A robot's track belt has to be tensioned once, at assembly, by moving its idler's axle 0.5 mm either way along the belt. This part carries the axle's two bushes and makes the adjustment by turning in the gear case.

z runs inward from the belt's middle, on the axis about which the part turns. The case has a 15.9 mm bore from z = 11.7 to 17.1. The lid has a 13.9 mm bore from 29.5 to 34.3, and its inner face is at 32.3. A 2.2 mm screw through an arc-shaped slot in the lid, 11.2 mm from the axis and 40 degrees each way from square to the belt's run, clamps the part; its tip reaches z = 27.8. Bushes are pressed in: 10 mm with its flange against z = 13.2, and 8 mm with its flange against z = 32.3.

At worst the belt pulls the axle with 120 N. Room inside the case: 14 mm from the axis on the clamp screw's side. Quantity: 120,000 a year.

The slot allows 40 degrees each way, so an axle offset of 0.8 mm moves 0.8 x sin 40° = 0.5 mm. So small an offset also holds easily: 120 N x 0.8 mm is 96 N·mm, only 9 N at the clamp screw.

The pull is steady, so I mould the part in glass-filled nylon, which creeps little. One piece keeps both bush bores in line.

The journals are 15.8 mm in the case and 13.8 mm in the lid. With the bores off centre, the thinnest wall is 2.1 mm round the bushes and 1.5 mm between them. The bores are 9.9 and 7.92 mm, so that the bushes press in, with chamfers to start them. Between the bushes the bore is 9.2 to 9.6 mm and clears the axle.

A collar 18.8 mm across keeps the part from dropping through the case's bore until the lid is on. It then clears the case's boss by 0.1 mm, so that the lid alone sets the depth. The clamp boss rises from the collar's edge, tied to the body by a 1.7 mm rib. The screw has 4.5 mm of thread there and pulls the boss against the lid.

The model, in build123d:

```python
"""Idler eccentric."""

import functools
import math
from build123d import *

THIN = 1.5
DRAFT = 0.5
SMALL_PILOT = 1.8
SMALL_BOSS = 4.6
HUB = 11
CASE_RIM = 32.3
BUSH_FLANGE = 2
END_PLAY = 0.2
THROW = 0.8
ECCENTRIC_D = (15.8, 13.8)
ECCENTRIC_SEAT = 17.2
CLAMP_R = 11.2
ECCENTRIC_END = HUB + END_PLAY + BUSH_FLANGE
LOW = (Align.CENTER, Align.CENTER, Align.MIN)


def slope(degrees):
    return math.tan(math.radians(degrees))


def rounded(w, h, r=0, at=((0, 0),)):
    """Rectangles with round corners; an oblong where r is half the shorter side."""
    with BuildSketch() as outline:
        with Locations(*at):
            if 2 * r >= min(w, h):
                SlotOverall(max(w, h), min(w, h), rotation=90 * (h > w))
            elif r:
                RectangleRounded(w, h, r)
            else:
                Rectangle(w, h)
    return outline.sketch


def drafted(outline, root, tip, lean=DRAFT, edge=0):
    """Solids that have the outline at the height root and narrow toward the height tip, where their edge has the radius edge."""
    way, solids = (0, 0, math.copysign(1, tip - root)), []
    for face in outline.faces():
        with BuildPart() as prism:
            extrude(Pos(0, 0, root) * face, amount=abs(tip - root), dir=way)
            if lean:
                draft([f for f in prism.faces() if abs(f.normal_at().Z) < 0.5], Plane((0, 0, root), z_dir=way), lean)
            if edge:
                fillet(prism.faces().sort_by(Axis((0, 0, 0), way))[-1].edges(), edge)
        solids.append(prism.solid())
    return solids


def block(outline, root, tip, lean=DRAFT, mode=Mode.ADD, places=(Location(),), edge=0):
    """A feature: drafted walls, ribs or pockets."""
    with Locations(*places):
        add(drafted(outline, root, tip, lean, edge), mode=mode)


def boss(at, d, root, tip, lean=DRAFT, mode=Mode.ADD):
    """A feature: round bosses, d across at the height tip and wider toward root."""
    ends = (d / 2 + abs(tip - root) * slope(lean), d / 2)
    with Locations(*[(x, y, min(root, tip)) for x, y in at]):
        if lean:
            Cone(*(ends if tip > root else ends[::-1]), abs(tip - root), align=LOW, mode=mode)
        else:
            Cylinder(d / 2, abs(tip - root), align=LOW, mode=mode)


def hole(at, d, mouth, end, lean=0):
    boss(at, d, mouth, end, lean, Mode.SUBTRACT)


def pilot_hole(at, d, mouth, end):
    """A feature: cored holes for thread-forming screws, straight where the thread grips and drafted beyond."""
    grip = mouth + math.copysign(3 * d, end - mouth)
    hole(at, d, mouth, grip)
    hole(at, d - 2 * abs(end - grip) * slope(0.7), grip, end, 0.7)


def lead_in(at, d, mouth, inward, size=0.4):
    """The chamfer at the mouth of holes that run from there toward +z (inward = 1) or -z."""
    boss(at, d, mouth, mouth + inward * size, 45, Mode.SUBTRACT)


O = [(0, 0)]


@functools.cache
def make_idler_eccentric():
    """Carries both bushes of the idler. Its screw is pushed along the lid's slot until the belt is taut, and is then tightened."""
    (wide, narrow), collar, journal, axle, clamp = ECCENTRIC_D, ECCENTRIC_SEAT + THIN, CASE_RIM - 3, [(0, THROW)], [(0, CLAMP_R)]
    with BuildPart() as eccentric:
        boss(O, wide, ECCENTRIC_SEAT, ECCENTRIC_END, 0)
        boss(O, wide + 3, ECCENTRIC_SEAT, collar, 0)
        boss(O, narrow + 0.2, collar, journal)
        boss(O, narrow, journal, CASE_RIM, 0)
        ends = eccentric.edges().group_by(Axis.Z)
        chamfer(ends[0] + ends[-1], 0.3)
        block(rounded(THIN + 0.2, CLAMP_R - narrow / 2 + 1, at=[(0, (CLAMP_R + narrow / 2 - 1) / 2)]), ECCENTRIC_SEAT, journal - 0.3)
        boss(clamp, SMALL_BOSS - 0.2, ECCENTRIC_SEAT, CASE_RIM, 0.8)
        pilot_hole(clamp, SMALL_PILOT, CASE_RIM, ECCENTRIC_SEAT + 3)
        hole(axle, 9.9, ECCENTRIC_END, ECCENTRIC_SEAT)
        hole(axle, 9.2, ECCENTRIC_SEAT, journal, 1)
        hole(axle, 7.92, journal, CASE_RIM)
        lead_in(axle, 9.9, ECCENTRIC_END, 1, 0.8)
        lead_in(axle, 7.92, CASE_RIM, -1, 0.3)
    return eccentric.part


result = make_idler_eccentric()
```
